A 180 mm toy skeleton needs a head with two glowing eyes. Datum: the neck's axis at its top shoulder; forward and up positive.

- Neck 7.5 mm in diameter, standing 6.5 mm above the shoulders. On it is a peg 5 mm in diameter and 5 mm high, with a flat 1.5 mm in front of the axis. The face must look straight ahead.
- Two red 3 mm LEDs with 3.8 mm flanges, shining forward and slightly down. Their legs are 21 mm long and 2.54 mm apart, and must not touch each other.
- Leads are soldered to the legs behind the head, with the pairs about 16 mm apart.
- The head may rise 60 mm above datum, and is best light, as it stands on a thin, springy support.
- Seen closely from all sides. Indoors, up to 35 °C; one a year.

Only one head is needed, with bores in odd directions, so I print it in PLA, upright, in fine 0.1 mm layers. It stands on the jaw's flat underside, and supports go under the ball behind it. Sparse infill keeps it light.

A 29 mm ball forms the cranium and a jaw 20.5 mm wide stands in front. The jaw reaches 4.5 mm below the neck's shoulder, 2 mm clear of the body. It would cut into the neck, so a 9.5 mm relief is bored round it. The seat for the peg is 5.1 mm wide and has the same flat, which sets the face ahead while the glue dries.

Each LED drops in from the front. Its flange sits in a 4 mm seat at the bottom of a widening eye socket. Behind it a 3.3 mm bore runs 15 mm back, and from there two 1 mm holes keep the legs apart. The axis runs to the back of the head, where the inner leg of each pair sticks out by 0.6 mm and the outer one by 2 mm for soldering. The iron must be quick there, as PLA softens at about 60 °C. Nose, mouth and teeth are shallow cuts.

CAD program (FreeCAD, mm):

```python
"""Skull. The origin is the ball's centre, 1 mm in front of the brief's datum and 13 mm above it."""

import math

import FreeCAD as App
import Part
from FreeCAD import Vector

GLUE_PLAY = 0.1
CHEST_Z = 226
CHEST_H = 32.5
NECK_D, NECK_H = 7.5, 6.5
NECK_PEG, NECK_PEG_H, NECK_FLAT_Y = 5, 5, 1.5  # its flat makes the skull look ahead
SKULL_R, SKULL_Y, SKULL_Z = 14.5, 1, 278
JAW_W, JAW_Y, JAW_Z = 20.5, (1, 13), (-17.5, -4)  # from the skull's centre
EYE_BACK, EYE_FRONT = (8, -11, 4), (6, 9, 0.5)  # each lamp's axis from the skull's centre
ORBIT_D, LED_SEAT_D, LED_SEAT, LED_WAY_D, LED_LEG_HOLE, LED_WALL = 8, 4, 1, 3.3, 1, 4
LED_PITCH = 2.54
LED_LEGS = 21
SIDES = (-1, 1)


def span(xs, ys, zs):
    """A block between two values of x, y and z."""
    size = [abs(b - a) for a, b in (xs, ys, zs)]
    return Part.makeBox(*size, Vector(min(xs), min(ys), min(zs)))


def about(width):
    return -width / 2, width / 2


def neck_peg(origin, play=0):
    """The section of the neck's peg, or with play that of its seat."""
    r = (NECK_PEG + play) / 2
    flat_y = NECK_FLAT_Y + play / 2
    half = math.sqrt(r**2 - flat_y**2)
    left, right = origin + Vector(-half, flat_y, 0), origin + Vector(half, flat_y, 0)
    arc = Part.Arc(left, origin + Vector(0, -r, 0), right)
    return Part.Face(Part.Wire([arc.toShape(), Part.LineSegment(right, left).toShape()]))


def eye_plane(side):
    """At a lamp's seat in the skull, looking out of its eye."""
    front, back = (Vector(side * x, y, z) for x, y, z in (EYE_FRONT, EYE_BACK))
    ahead = (front - back).normalize()
    across = ahead.cross(Vector(0, 0, 1)).normalize()
    return App.Placement(
        front - ahead * LED_SEAT,
        App.Rotation(across, ahead.cross(across), ahead, "ZXY"),
    )


base = CHEST_Z + CHEST_H + NECK_H - SKULL_Z

jaw = span(about(JAW_W), JAW_Y, JAW_Z)
for y, radius in ((JAW_Y[1], 7), (JAW_Y[0], 2)):
    corners = [
        e for e in jaw.Edges
        if abs(e.CenterOfMass.y - y) < 1e-3
        and abs(abs(e.CenterOfMass.x) - JAW_W / 2) < 1e-3
        and abs(e.CenterOfMass.z - sum(JAW_Z) / 2) < 1e-3
    ]
    jaw = jaw.makeFillet(radius, corners)
jaw = jaw.makeChamfer(1, [e for e in jaw.Edges if abs(e.CenterOfMass.z - JAW_Z[0]) < 1e-3])

ball = Part.makeSphere(SKULL_R)
ball.rotate(Vector(0, 0, 0), Vector(0, 0, 1), -90)
skull = jaw.fuse(ball).removeSplitter()

skull = skull.cut(Part.makeCylinder(NECK_D / 2 + 1, 8, Vector(0, -SKULL_Y, base - 8)))
peg_seat = neck_peg(Vector(0, -SKULL_Y, base), GLUE_PLAY)
skull = skull.cut(peg_seat.extrude(Vector(0, 0, NECK_PEG_H + 0.5)))

way = LED_LEGS - LED_WALL - 2
legs = LED_LEGS + 2
for side in SIDES:
    eye = eye_plane(side).toMatrix()
    for tool in (
        Part.makeCylinder(LED_SEAT_D / 2, LED_SEAT),
        Part.makeCylinder(LED_WAY_D / 2, way, Vector(0, 0, -way)),
        Part.makeCylinder(LED_LEG_HOLE / 2, legs, Vector(-LED_PITCH / 2, 0, -legs)),
        Part.makeCylinder(LED_LEG_HOLE / 2, legs, Vector(LED_PITCH / 2, 0, -legs)),
        Part.makeCone(ORBIT_D / 2 - 1, ORBIT_D / 2 + 0.5, 7, Vector(0, 0, LED_SEAT)),
    ):
        skull = skull.cut(tool.transformed(eye))

# nose
nose_y = SKULL_R + 1
nose = Part.makePolygon([Vector(x, nose_y, z) for x, z in ((-2, -7), (2, -7), (0, -2.5), (-2, -7))])
skull = skull.cut(Part.Face(nose).extrude(Vector(0, -4.5, 0)))

# mouth and teeth
mouth_y = (JAW_Y[1] - 1.2, SKULL_R)
mouth = span(about(16), mouth_y, (-12.9, -12.1))
teeth = [span((2.6 * i - 0.3, 2.6 * i + 0.3), mouth_y, (-15, -10)) for i in range(-2, 3)]
skull = skull.cut(mouth.multiFuse(teeth).removeSplitter())

result = skull.removeSplitter()
Part.show(result)
```
